This board is one of the inner pair in the fixed top of a dining table. The top is 27 mm thick and 1,791 mm long, with ends curved to a 935 mm radius.

Take the middle of the top as datum, x lengthwise. The board lies between glue joints at y = 0 and y = −124. Each joint has 8 × 40 mm dowels at x = ±250 and ±750, half in each board.

Below, 4 mm screws come up from the frame at x = −400, 0 and 400 on y = −105, and at x = ±631 on y = −80. They reach 18.5 mm into the wood.

The frame's support ends at x = ±672. Allow for 750 N at the tip of the overhang. Heated rooms, frequent scrubbing, sanding back later. The boards are too long for our router. We need 240 a year.

A scrubbed top that will be sanded back wants solid wood, and pine keeps it light and cheap. The grain runs lengthwise, along the overhang. If this one board took the whole load, 750 N × 223 mm on a 124 × 27 mm section gives 11.1 MPa, which pine carries.

Both long edges stay square for gluing. The dowel holes sit at mid-thickness and are 21 mm deep, 1 mm more than half a dowel, so the joint closes before the dowel bottoms.

The five screw pilots are 2.4 mm in diameter and 23 mm deep. That leaves 4 mm of wood below the table face.

The board is sawn and drilled, and its ends are ground to the 935 mm curve, since the router can't take the length. The end edges are rounded 6 mm above, where forearms rest, and 3 mm below.

The part in FreeCAD (millimetres):

```python
"""Top stave A."""

import FreeCAD as App
import Part
from FreeCAD import Vector

LENGTH = 1791
BOARD = 27
TOP_WIDTH = 496
SEAM_LENGTH = 1724
STAVES = 4
FACE_ROUND, EDGE_ROUND = 6, 3  # the rim is rounded more on the table face than below
DOWEL_D, DOWEL_LENGTH = 8, 40  # in both glue joints, half in each board
STAVE_DOWELS = (-750, -250, 250, 750)
LEG_X = 642
LEG_Y = 162
HEAD = 70
RAIL_THICK = 22
SET_BACK = 5
END_ROOM = 1
BUTTON_BODY = 38
SIDE_GAP, END_GAP = 3, 0.2  # the top swells across its width; the end buttons locate it lengthwise
SIDE_BUTTONS, END_BUTTONS = (-400, 0, 400), (-80, 80)
BUTTON_SCREW = (4, 40, 2.4)
PILOT_DEPTH = 23
STAVE = TOP_WIDTH / STAVES
BULGE = (LENGTH - SEAM_LENGTH) / 2
END_R = (TOP_WIDTH**2 / 4 + BULGE**2) / (2 * BULGE)
INSIDE_Y = LEG_Y - HEAD / 2
END_X = LEG_X + HEAD / 2 - SET_BACK - RAIL_THICK / 2
BUTTON_X, BUTTON_Y = END_X - (RAIL_THICK + BUTTON_BODY) / 2 - END_GAP, INSIDE_Y - BUTTON_BODY / 2 - SIDE_GAP
BUTTON_PILOTS = [(x, -BUTTON_Y) for x in SIDE_BUTTONS] + [(x, END_BUTTONS[0]) for x in (-BUTTON_X, BUTTON_X)]
DOWEL_DEPTH = DOWEL_LENGTH / 2 + END_ROOM


def rim(radius):
    """A disc of the top's thickness with the table's edge profile."""
    disc = Part.makeCylinder(radius, BOARD).rotated(Vector(0, 0, 0), Vector(0, 0, 1), 90)
    for z, fillet in ((BOARD, FACE_ROUND), (0, EDGE_ROUND)):
        edges = [e for e in disc.Edges if all(abs(v.Z - z) < 0.01 for v in e.Vertexes)]
        disc = disc.makeFillet(fillet, edges)
    return disc


def make_top_stave():
    """The stave next to the middle of the centre top."""
    stave = Part.makeBox(2 * LENGTH, STAVE, BOARD, Vector(-LENGTH, -STAVE, 0))
    for end in (-1, 1):
        stave = stave.common(rim(END_R).translated(Vector(end * (LENGTH / 2 - END_R), 0, 0)))
    for y in (0, -STAVE):
        dowels = [
            Part.makeCylinder(DOWEL_D / 2, 2 * DOWEL_DEPTH, Vector(x, y - DOWEL_DEPTH, BOARD / 2), Vector(0, 1, 0))
            for x in STAVE_DOWELS
        ]
        stave = stave.cut(dowels)
    pilots = [Part.makeCylinder(BUTTON_SCREW[2] / 2, PILOT_DEPTH, Vector(x, y, 0)) for x, y in BUTTON_PILOTS]
    return stave.cut(pilots)


result = make_top_stave()
Part.show(result)
```
